The winch of a rescue drone needs a drum for 51 m of 0.55 mm line, which a slider lays over 72 mm in a single pass of about 541 turns; at 650 rpm the line must run at 1 m/s. Along the axis from the middle of the winding, the motor's 8 mm shaft (7 mm over its flat) ends at −44 mm, its gearbox face is at −64 mm, a bearing of 5 mm bore sits from 44 to 49 mm, and a pinion of 5 mm bore ends at 66 mm. A 4 mm locking pin, 20.5 mm off the axis, stops 36.5 mm from the middle and needs about 4 ms to drop in at full speed, catching at least every 10 mm of line; line pull reaches 45 N and torque 0.7 N m, and we build four a year. The line's end is not tied to the drum: paid right out, a snagged line must strip off and free the aircraft.

Drum, flanges, hub and journal must run true to each other, so I turn them from one 6061 bar and mill the slots afterwards.

51 m in 541 turns means a mean radius of 15 mm, which also gives 1.0 m/s at 650 rpm. The core is 27.6 mm across and the full winding about 32.4 mm. Flanges of 50 mm stand well above it and leave room for the lock.

Ten slots on the 20.5 mm radius catch every 9.4 mm of line. At full speed that radius moves at 1.4 m/s, so a slot 10 mm long gives the 4 mm pin 4.3 ms. The flange is 3 mm thick, from 36 to 39 mm, so the pin's tip stays inside it and off the line.

The 16 mm hub slides 11 mm onto the motor's shaft, and an M4 set screw bears on the flat. At the other end an 8 mm shoulder meets the bearing, and a 5 mm journal carries the pinion.

The model, in FreeCAD:

```python
"""Spool."""

import FreeCAD as App
import Part
from FreeCAD import Vector

CORE_D = 27.6
DRUM_HALF, FLANGE_D, FLANGE_T, HUB = 36, 50, 3, (16, 16)
MOTOR_WALL_X = (-64, -57)
END_WALL_X = (42, 49)
SPOOL_SET_X = -49
JOURNAL_END = 66
LOCK_R, LOCK_SLOTS, LOCK_SLOT = 20.5, 10, (10, 5)  # the pin has 4 ms to enter at full speed; from slot to slot the line moves 9.4 mm
MOTOR_SHAFT = (8, 7, 20)
BEARING = (5, 16, 5)


def rod(d, start, end):
    way = Vector(*end) - Vector(*start)
    return Part.makeCylinder(d / 2, way.Length, Vector(*start), way)


def turned(profile):
    """A solid of revolution about z from (radius, z) corners."""
    points = [Vector(r, 0, z) for r, z in profile]
    face = Part.Face(Part.makePolygon(points + points[:1]))
    return face.revolve(Vector(0, 0, 0), Vector(0, 0, 1), 360)


def slot(length, width, radius, z, height):
    """A slot across the x axis, its centre at the radius."""
    r, h = width / 2, (length - width) / 2
    a, b = Vector(radius - r, -h, z), Vector(radius - r, h, z)
    c, d = Vector(radius + r, h, z), Vector(radius + r, -h, z)
    outline = Part.Wire([
        Part.LineSegment(a, b).toShape(),
        Part.Arc(b, Vector(radius, length / 2, z), c).toShape(),
        Part.LineSegment(c, d).toShape(),
        Part.Arc(d, Vector(radius, -length / 2, z), a).toShape(),
    ])
    return Part.Face(outline).extrude(Vector(0, 0, height))


JOURNAL_D, SEAT_X = BEARING[0], END_WALL_X[1] - BEARING[2]
FLANGE_X = DRUM_HALF + FLANGE_T
SPOOL_BORE_END = MOTOR_WALL_X[0] + MOTOR_SHAFT[2] + 2
SPOOL_PROFILE = [(0, -FLANGE_X - HUB[1]), (HUB[0] / 2, -FLANGE_X - HUB[1]), (HUB[0] / 2, -FLANGE_X), (FLANGE_D / 2, -FLANGE_X), (FLANGE_D / 2, -DRUM_HALF),
                 (CORE_D / 2, -DRUM_HALF), (CORE_D / 2, DRUM_HALF), (FLANGE_D / 2, DRUM_HALF), (FLANGE_D / 2, FLANGE_X), (4, FLANGE_X), (4, SEAT_X),
                 (JOURNAL_D / 2, SEAT_X), (JOURNAL_D / 2, JOURNAL_END - 0.4), (JOURNAL_D / 2 - 0.4, JOURNAL_END), (0, JOURNAL_END)]

spool = turned(SPOOL_PROFILE)
spool = spool.cut(rod(MOTOR_SHAFT[0] + 0.02, (0, 0, -99), (0, 0, SPOOL_BORE_END)))
spool = spool.cut(rod(4, (0, 0, SPOOL_SET_X), (HUB[0], 0, SPOOL_SET_X)))  # M4, on the motor shaft's flat
lock_slot = slot(*LOCK_SLOT, LOCK_R, DRUM_HALF, FLANGE_T)
spool = spool.cut([lock_slot.rotated(Vector(0, 0, 0), Vector(0, 0, 1), i * 360 / LOCK_SLOTS) for i in range(LOCK_SLOTS)])

result = spool.removeSplitter()
Part.show(result)
```
